A transformer's frame is earthed by an M12 bolt through the lower flange of a mild steel channel. This part is the seat for the bolt's head, and must stay on the flange when the bolt is out.

Positions are from the bolt's axis and the flange's upper face:

- The flange is 10 mm thick. Its tip lies 17 mm in front of the axis, and the channel's web 33 mm behind it.
- The bolt is 40 mm long and points down. Under the flange it takes a cable lug, a 3 mm spring washer and a 10.8 mm nut.
- On the web, almost straight behind the axis, sits an M16 bolt with a 30 mm washer. Its head reaches 13 mm out from the web, and a corner of it can hang 11 mm above the flange.
- Current flows only in a fault.
- The transformer stands in a dry, locked room.
- One per transformer, 300 a year.

Two neighbours set the thickness. The M16 bolt's head can hang 11 mm above the flange, and an 8 mm pad passes under it with 3 mm to spare. The earth bolt then has 40 − 8 − 10 = 22 mm left below the flange. Washer and nut take 13.8 mm of that, which leaves 8.2 mm. The bolt's end must stand at least one pitch, 1.75 mm, out of the nut, so a lug of up to 6 mm fits.

S235 plate welds readily to the channel. The outline and the 13.5 mm hole are laser-cut in one go, and nothing needs machining.

The pad is 60 mm wide and 64 mm deep, with 10 mm corner radii. Its hole sits 2 mm behind the middle, so that the rear edge stays 3 mm off the web instead of 1 mm. The front edge stands 17 mm out over the flange's tip. Each side still has about 37 mm of straight edge on the flange for a weld.

CAD program (FreeCAD, mm):

```python
"""Earth pad."""

import FreeCAD as App
import Part
from FreeCAD import Vector

CLEAR = {3: 3.4, 4: 4.5, 5: 5.5, 6: 6.6, 8: 9, 10: 11, 12: 13.5, 16: 17.5}  # clearance holes
EARTH_M = 12
EARTH_PAD = (60, 64, 8)
EARTH_PAD_R = 10
EARTH_PAD_OUT = 2


def make_earth_pad():
    length, width, thickness = EARTH_PAD
    pad = Part.makeBox(length, width, thickness, Vector(-length / 2, -width / 2 - EARTH_PAD_OUT, 0))
    corners = [e for e in pad.Edges if abs(e.CenterOfMass.z - thickness / 2) < 1e-6]
    pad = pad.makeFillet(EARTH_PAD_R, corners)
    return pad.cut(Part.makeCylinder(CLEAR[EARTH_M] / 2, thickness))


result = make_earth_pad()
Part.show(result)
```
